Under the robot's jacket, a light form shapes the chest and shoulders from 1,050 mm above the floor up to the neck. It has a front and a back half, and one shape should serve for both, so we need 100 a year.

Origin on the column's axis. At 1,050 mm it meets the lower form, whose inside there has half axes of about 163 mm fore and aft and 153 mm sideways. A 6 mm bulkhead is centred on that joint, and reaches 3 mm above it.

The arms turn about a sideways axis at 1,155 mm. The fixed flange is 82 mm across, and the turning bracket begins 166 mm out on each side. Inside, the shoulder frame takes up 134 mm to each side, and 78 mm forward, up to 1,208 mm. A 30 mm neck post rises 45 mm ahead of the axis, and cooling air has to leave round it. Children may press on the chest with 60 N.

One tool for both halves keeps tooling down, so the shape is the same front and back, and is vacuum formed in ABS with a 2.5 mm wall. The sides lean in 3% from the seam, for release.

From the joint at 1,050 mm the form swells to a half width of 175 mm at the arm's axis, then closes toward the neck. It is trimmed flat 159 mm out on each side. Because the shoulder is wider than that, this one cut opens the armhole, about 135 mm high, well clear of the 82 mm flange. It also leaves 7 mm to the turning bracket.

At 1,262 mm the top is cut off level. The opening is about 80 mm deep from axis to front, so the neck post stands clear in it and the air escapes round it.

The lower edge fits over the upper half of the bulkhead's rim and is bonded there, which keeps it round under a child's hand.

CAD program (CadQuery, mm):

```python
"""Chest former."""

import math
import cadquery as cq


def sind(angle):
    return math.sin(math.radians(angle))


def cosd(angle):
    return math.cos(math.radians(angle))


BODY = [(140, 104, 172, 3.0), (300, 136, 192, 2.8), (450, 172, 206, 2.6), (570, 202, 213, 2.5), (700, 214, 208, 2.5),
        (850, 203, 184, 2.6), (960, 184, 163, 2.7), (1055, 162, 153, 2.8), (1100, 150, 161, 2.7), (1155, 134, 175, 2.6),
        (1205, 114, 171, 2.5), (1238, 96, 150, 2.4), (1264, 80, 102, 2.2), (1273, 70, 72, 2.0)]
CHEST_Z, BODY_TOP = 1050, 1262
FORMER_WALL, FORMER_GAP, FORMER_LEAN = 2.5, 8, 0.03
ARMHOLE_Y = 162
FAR = 1500


def block(x, y, z):
    """A box between the limits given on each axis."""
    size = (x[1] - x[0], y[1] - y[0], z[1] - z[0])
    return cq.Workplane("XY").box(*size, centered=False).translate((x[0], y[0], z[0]))


def between(rows, share):
    """The row at that share of the way along a curve which passes through all rows and never overshoots them."""
    steps = [math.dist(a[:3], b[:3]) for a, b in zip(rows, rows[1:])]
    rates = [[(v - u) / h for u, v in zip(a, b)] for a, b, h in zip(rows, rows[1:], steps)]
    inner = ([2 * p * q / (p + q) if p * q > 0 else 0 for p, q in zip(a, b)] for a, b in zip(rates, rates[1:]))
    slopes, run = [rates[0], *inner, rates[-1]], [0]
    for step in steps:
        run.append(run[-1] + step)
    place = share * run[-1]
    k = min(max(sum(r <= place for r in run) - 1, 0), len(steps) - 1)
    t, h = (place - run[k]) / steps[k], steps[k]
    return [(1 + 2 * t) * (1 - t) ** 2 * a + t * (1 - t) ** 2 * h * p + t * t * (3 - 2 * t) * b + t * t * (t - 1) * h * q
            for a, b, p, q in zip(rows[k], rows[k + 1], slopes[k], slopes[k + 1])]


def girth(row, angle):
    """The point of a section at an angle from +x."""
    z, depth, width, full = row
    k = (abs(cosd(angle)) ** full + abs(sind(angle)) ** full) ** (-1 / full)
    return cq.Vector(depth * k * cosd(angle), width * k * sind(angle), z)


def lifted(surface, rows, share, angle, lift):
    """The point that lies off the surface by lift, along its normal."""
    row = between(rows, share)
    across = surface(row, angle + 1) - surface(row, angle - 1)
    along = surface(between(rows, share + 0.003), angle) - surface(between(rows, share - 0.003), angle)
    return surface(row, angle) + across.cross(along).normalized() * lift


def hoop(points):
    return cq.Edge.makeSpline(points, periodic=True, parameters=list(range(len(points) + 1)))


def loft_side(hoops):
    """The side face through the hoops, without the ends."""
    body = cq.Solid.makeLoft([cq.Wire.assembleEdges([edge]) for edge in hoops])
    return next(face for face in body.Faces() if face.geomType() != "PLANE")


def skin(surface, rows, lift, wall, span, rings, spots):
    """A wall on the surface through the rows, lifted off it all round; span is the share of the rows that it covers."""
    shares = [span[0] + (span[1] - span[0]) * i / (rings - 1) for i in range(rings)]
    angles = [360 * k / spots for k in range(spots)]
    sides = [[hoop([lifted(surface, rows, s, a, off) for a in angles]) for s in shares] for off in (lift, lift + wall)]
    faces = [loft_side(side) for side in sides]
    faces += [cq.Face.makeRuledSurface(sides[0][end], sides[1][end]) for end in (0, -1)]
    return cq.Solid.makeSolid(cq.Shell.makeShell(faces)).fix()


def body_surface(row, angle):
    """The inside of the former. Each half leans in from the side seam, for draft."""
    p = girth(row, angle)
    return cq.Vector(p.x, p.y * (1 - FORMER_LEAN * abs(p.x) / row[2]), p.z)


chest = skin(body_surface, BODY, 0, FORMER_WALL, (0.7, 1), 20, 40)
edges = ((-FAR, -FORMER_GAP), (3 - ARMHOLE_Y, ARMHOLE_Y - 3), (CHEST_Z + 0.15, BODY_TOP))

result = cq.Workplane(obj=chest).intersect(block(*edges))
```
